Our dumper leaves the works without a tailgate, but the body has four pairs of tapped holes ready for one. They need a cover that keeps dirt and rust out of the threads until then, maybe for years.

Each pair is two M10 threads, one above the other, 80 mm apart. Measure from the point midway between them. In the tighter place for width, the steel reaches only 32 mm to one side. In the other, it is an ear 88 mm wide that ends 73 mm above that point, with both top corners rounded to 40 mm. Nothing should stick out past the steel, or it will catch on ropes and buckets.

One cover should suit all four places. 160 a year.

Nothing loads this cover, so it only has to be flat, cheap and rustproof. I cut it by laser from 4 mm S355 and zinc-plate it, so that it still comes off after years outdoors.

Two 11 mm holes, 80 mm apart, let M10 bolts fill the threads themselves, which protects them better than a cap over an empty hole.

The narrow place allows 32 mm to the side and the ear 73 mm upward, so the plate is 60 × 140 mm and stays 2 and 3 mm inside them.

The corners need more care. A square one would lie 45 mm from the centre of the ear's 40 mm rounding, and so stick out by 5 mm. Rounded to 28 mm, the plate comes no nearer than about 3 mm to the ear's edge. It is symmetrical both ways, so it can't be fitted wrongly.

The model, in OpenSCAD:

```openscad
// Blanking plate. Covers the tapped holes for a tailgate.

$fn = 96;

CLEAR_10 = 11;  // clearance hole, ISO 273
BLANK_W = 60;
BLANK_L = 140;
BLANK_T = 4;
BLANK_R = 28;
BLANK_BOLTS = [[0, 40], [0, -40]];

eps = 0.01;

module rounded(w, l, r) {
    hull()
        for (x = [-1, 1], y = [-1, 1])
            translate([x * (w / 2 - r), y * (l / 2 - r)])
                circle(r);
}

// A flat piece on XY, with holes of diameter d at the centres.
module plate(w, l, r, t, d, centres) {
    difference() {
        linear_extrude(t)
            rounded(w, l, r);
        for (p = centres)
            translate([p[0], p[1], -eps])
                cylinder(h = t + 2 * eps, d = d);
    }
}

plate(BLANK_W, BLANK_L, BLANK_R, BLANK_T, CLEAR_10, BLANK_BOLTS);
```
